This base carries an optical encoder's fixed parts on a servo motor's rear bracket, at 80 °C, and must keep bearing grease and brake dust off the glass. Heights are from the bracket's face: below it a 47 H7 bore holds a wave washer, 46.6 x 39.2, whose top must be held at -2.8; a 24 mm shaft turns in the middle, and from 5 up the disc's 26 mm hub; a 58 mm disc turns from 20.5 to 22; a lamp board lies at 6, with M2 screws at (17, ±7) and leads leaving at y = -11; an 88 mm circuit board lies at 25. On a 79 mm circle the bracket has M4 threads at 90°, 210° and 330° and a 3 mm dowel at 120°; the board has M3 screws at 30°, 150° and 270° and 3 mm dowels at 0° and 180°. A cover, 113 mm inside with a bay 37 wide up to y = 65.5, slides on from behind without touching the board. Yearly: 3,000.

Posts, bosses and a ring at many heights call for a casting; at this volume it is die cast in A380, with the accurate faces machined afterwards.

A 46.98 mm pilot centres it in the bearing's bore and reaches 2.8 mm down, where its end holds the wave washer. The bore is 24.5 mm: a gap of 0.25 mm round the shaft, which keeps dirt back without rubbing.

The base is 112 mm across and 4 mm thick, with a tab 36 wide up to y = 63. Both fit just inside the cover, but guide it only over its last 3 mm, when its rim is already past the board. Until then it is steered by hand, with 12 mm to spare round the board. Five posts rise to 25 and are milled in one plane, three tapped M3 and two reamed for dowels.

A ring, from 31.5 to 34.5 mm radius at its top, shields the disc's edge with 2.4 mm to spare. Webs tie the posts to it, and a slot lets the lamp's leads out.

The part in FreeCAD (millimetres):

```python
"""Encoder housing. Its bore is a gap seal that keeps grease and the brake's dust off the disc."""

import math
import FreeCAD as App
import Part
from FreeCAD import Vector

DIE_DRAFT = 2
DIE_STOCK = 0.5
LEAD_IN = 0.5
PITCH = {2: 0.4, 3: 0.5, 4: 0.7, 5: 0.8, 6: 1, 8: 1.25}
TAP_DRILL = {2: 1.6, 3: 2.5, 4: 3.3, 5: 4.2, 6: 5, 8: 6.8}
CLEAR = {2: 2.4, 3: 3.4, 4: 4.5, 5: 5.5, 8: 9}
DRILL_POINT = 140
DOWEL_PRESS, DOWEL_PLAY, REAM_STOCK, REAM_RUN_OUT = 0.02, 0.1, 0.2, 1.5
FRAME_AT, FRAME_L = 21, 122
SPIGOT_PLAY = 0.02
BRACKET_AT = FRAME_AT + FRAME_L
BRACKET_L = 39
BOSS_H = 3
BOSS_AT = BRACKET_AT + BRACKET_L + BOSS_H
REAR_BEARING = (25, 47, 12)
REAR_BEARING_AT = 168
GAP_SEAL_D, GAP_SEAL_PLAY = 24, 0.5  # where the shaft passes into the encoder's housing
WAVE_H = 2.2
HOUSING_D, HOUSING_T, HOUSING_RING, HOUSING_RING_H, HOUSING_RECESS_D = 112, 4, (31, 34.5), 22, 41
HOUSING_TAB = (36, 63)  # width and reach; base and tab guide the cover over its last 3 mm
HOUSING_SPIGOT = BOSS_AT - (REAR_BEARING_AT + REAR_BEARING[2] + WAVE_H)
POST_PCD, POST_D, POST_H, POST_FROM, POST_THREAD = 79, 8, 25, 30, 7.5
HOUSING_SCREW_FROM = 90
ENCODER_DOWEL, ENCODER_DOWEL_IN, HOUSING_DOWEL_ANGLE, DOWEL_POST_D = (3, 10), 6.5, 120, 6.5
LAMP_SCREW = (17, 7)
LAMP_BOSS_D = 6
LAMP_BOSS_H = 6
LAMP_LEAD_Y = -11
LAMP_LEAD_W = 7


def lean(height, degrees):
    return height * math.tan(math.radians(degrees))


def turned(point, degrees):
    c, s = math.cos(math.radians(degrees)), math.sin(math.radians(degrees))
    return (point[0] * c - point[1] * s, point[0] * s + point[1] * c)


def ring_of(count, pcd, start=0):
    return [turned((pcd / 2, 0), start + 360 * k / count) for k in range(count)]


POSTS, HOUSING_SCREWS = ring_of(3, POST_PCD, POST_FROM), ring_of(3, POST_PCD, HOUSING_SCREW_FROM)
BOARD_DOWELS, HOUSING_DOWEL_PLACE = ring_of(2, POST_PCD), turned((POST_PCD / 2, 0), HOUSING_DOWEL_ANGLE)
LAMP_SCREWS = [(LAMP_SCREW[0], side * LAMP_SCREW[1]) for side in (1, -1)]


def outline(points, radii):
    """A closed wire through the points, with a fillet at each corner whose radius is not 0."""
    ends, arcs = [], []
    for i, (p, radius) in enumerate(zip(points, radii)):
        if not radius:
            ends.append((p, p))
            arcs.append(None)
            continue
        u = (points[i - 1] - p).normalize()
        v = (points[(i + 1) % len(points)] - p).normalize()
        half = u.getAngle(v) / 2
        run = radius / math.tan(half)
        middle = p + (u + v).normalize() * (radius / math.sin(half) - radius)
        start, end = p + u * run, p + v * run
        ends.append((start, end))
        arcs.append(Part.Arc(start, middle, end).toShape())
    edges = []
    for i, arc in enumerate(arcs):
        if arc:
            edges.append(arc)
        edges.append(Part.LineSegment(ends[i][1], ends[(i + 1) % len(ends)][0]).toShape())
    return Part.Wire(edges)


def section(*corners):
    """Half of a round body, for revolving: corners are (radius, z), or (radius, z, fillet)."""
    points = [Vector(c[0], 0, c[1]) for c in corners]
    return Part.Face(outline(points, [c[2] if len(c) == 3 else 0 for c in corners]))


def round_body(*corners):
    return section(*corners).revolve(Vector(0, 0, 0), Vector(0, 0, 1), 360)


def drafted_block(x, y, z, height, degrees):
    """A block over the ranges x and y at z, which narrows toward z + height."""
    wires = []
    for level, d in ((z, 0), (z + height, lean(abs(height), degrees))):
        points = [Vector(x[0] + d, y[0] + d, level), Vector(x[1] - d, y[0] + d, level),
                  Vector(x[1] - d, y[1] - d, level), Vector(x[0] + d, y[1] - d, level)]
        wires.append(Part.makePolygon(points + points[:1]))
    return Part.makeLoft(wires, True, True)


def base_outline(z, d):
    """The round base with its tab at height z, drawn in by d; the inner corners between them become arcs of radius d."""
    r, w, reach, corner = HOUSING_D / 2, HOUSING_TAB[0] / 2, HOUSING_TAB[1], 3
    y = math.sqrt(r ** 2 - w ** 2)
    angle = math.atan2(y, w)
    rim_x, rim_y = (r - d) * math.cos(angle), (r - d) * math.sin(angle)
    mid_x, mid_y = w - d * math.cos(angle / 2), y - d * math.sin(angle / 2)
    bend = corner - (corner - d) * math.sqrt(0.5)

    def arc(*points):
        return Part.Arc(*[Vector(px, py, z) for px, py in points]).toShape()

    def line(*points):
        return Part.LineSegment(*[Vector(px, py, z) for px, py in points]).toShape()

    return Part.Wire([
        arc((-rim_x, rim_y), (0, d - r), (rim_x, rim_y)),
        arc((rim_x, rim_y), (mid_x, mid_y), (w - d, y)),
        line((w - d, y), (w - d, reach - corner)),
        arc((w - d, reach - corner), (w - bend, reach - bend), (w - corner, reach - d)),
        line((w - corner, reach - d), (corner - w, reach - d)),
        arc((corner - w, reach - d), (bend - w, reach - bend), (d - w, reach - corner)),
        line((d - w, reach - corner), (d - w, y)),
        arc((d - w, y), (-mid_x, mid_y), (-rim_x, rim_y))])


def drilled_depth(size, thread):
    return thread + 2.5 * PITCH[size]


def blind_thread(size, thread):
    """A tapped hole that goes down from z = 0: the thread, the drilled run-out and the drill's point."""
    r, deep = TAP_DRILL[size] / 2, drilled_depth(size, thread)
    return round_body((0, 0), (size / 2, 0), (size / 2, -thread), (r, -thread), (r, -deep), (0, -deep - lean(r, 90 - DRILL_POINT / 2)))


def blind_ream(size, deep):
    """A dowel's tight hole, which goes down from z = 0: reamed, and drilled a little further."""
    r, drill, end = (size - DOWEL_PRESS) / 2, (size - REAM_STOCK) / 2, deep + REAM_RUN_OUT
    return round_body((0, 0), (r, 0), (r, -deep), (drill, -deep), (drill, -end), (0, -end - lean(drill, 90 - DRILL_POINT / 2)))


def through_hole(radius, point=(0, 0)):
    return Part.makeCylinder(radius, POST_H + 20, Vector(point[0], point[1], -10))


HOUSING_PILOT_D, HOUSING_BORE = REAR_BEARING[1] - SPIGOT_PLAY, GAP_SEAL_D + GAP_SEAL_PLAY


def housing_casting():
    """Die cast, parted at the base's underside: a ring round the disc, five posts for the board and two bosses for the lamp."""
    k, (inner, outer), pilot, eye = DIE_STOCK, HOUSING_RING, HOUSING_PILOT_D / 2 + DIE_STOCK, HOUSING_BORE / 2 - DIE_STOCK
    top, low = HOUSING_RING_H, -HOUSING_SPIGOT - k
    # the draft starts at -k; the base starts halfway up the stock, which is machined off
    base = Part.makeLoft([base_outline(z, lean(z + k, DIE_DRAFT)) for z in (-k / 2, HOUSING_T)], True, True)
    casting = base.cut(through_hole(outer))
    ring = round_body(
        (eye - 0.3, -k), (HOUSING_RECESS_D / 2 - 0.2, -k), (HOUSING_RECESS_D / 2, low), (pilot, low), (pilot + 0.2, -k), (outer + 3, -k),
        (outer + 3, HOUSING_T), (outer + 0.5, HOUSING_T, 1), (outer, top), (inner + 0.5, top), (inner - 0.1, HOUSING_T, 1), (eye, HOUSING_T))
    casting = casting.fuse(ring).removeSplitter()
    added = []
    for count, first, post in ((len(POSTS), POST_FROM, POST_D), (len(BOARD_DOWELS), 0, DOWEL_POST_D)):
        for x, y in ring_of(count, POST_PCD, first):
            added.append(Part.makeCone(post / 2 + 1.2, post / 2 + 0.2, POST_H + k - HOUSING_T + 1, Vector(x, y, HOUSING_T - 1)))
        # webs that tie the posts to the ring
        web = drafted_block((inner + 1.5, POST_PCD / 2), (-(post + 1) / 2, (post + 1) / 2), HOUSING_T - 1, HOUSING_RING_H - HOUSING_T, DIE_DRAFT)
        for i in range(count):
            added.append(web.rotated(Vector(0, 0, 0), Vector(0, 0, 1), first + 360 * i / count))
    for x, y in LAMP_SCREWS:
        added.append(Part.makeCone(LAMP_BOSS_D / 2 + 0.2, LAMP_BOSS_D / 2, LAMP_BOSS_H + k - HOUSING_T + 1, Vector(x, y, HOUSING_T - 1)))
    casting = casting.multiFuse(added).removeSplitter()
    half = (LAMP_LEAD_W + 1) / 2
    lead = drafted_block((inner - 6, inner + 6), (LAMP_LEAD_Y - half, LAMP_LEAD_Y + half), top, LAMP_BOSS_H - top, 3)
    return casting.cut(lead)


HOUSING_PILOT = [(HOUSING_PILOT_D / 2 - LEAD_IN, -HOUSING_SPIGOT), (HOUSING_PILOT_D / 2, LEAD_IN - HOUSING_SPIGOT), (HOUSING_PILOT_D / 2, 0)]

housing = housing_casting()
housing = housing.cut(round_body((0, -10), (0, -HOUSING_SPIGOT), *HOUSING_PILOT, (HOUSING_D, 0), (HOUSING_D, -10)))
housing = housing.cut(through_hole(HOUSING_BORE / 2))
housing = housing.cut(Part.makeCylinder(HOUSING_D, 10, Vector(0, 0, POST_H)))
for x, y in LAMP_SCREWS:
    housing = housing.cut(Part.makeCylinder(LAMP_BOSS_D / 2 + 1, 1, Vector(x, y, LAMP_BOSS_H)))
    housing = housing.cut(through_hole(2 / 2, (x, y)))
for x, y in POSTS:
    housing = housing.cut(blind_thread(3, POST_THREAD).translated(Vector(x, y, POST_H)))
for x, y in BOARD_DOWELS:
    housing = housing.cut(blind_ream(ENCODER_DOWEL[0], ENCODER_DOWEL_IN).translated(Vector(x, y, POST_H)))
for place in HOUSING_SCREWS:
    housing = housing.cut(through_hole(CLEAR[4] / 2, place))
housing = housing.cut(through_hole((ENCODER_DOWEL[0] + DOWEL_PLAY) / 2, HOUSING_DOWEL_PLACE))

result = housing.removeSplitter()
Part.show(result)
```
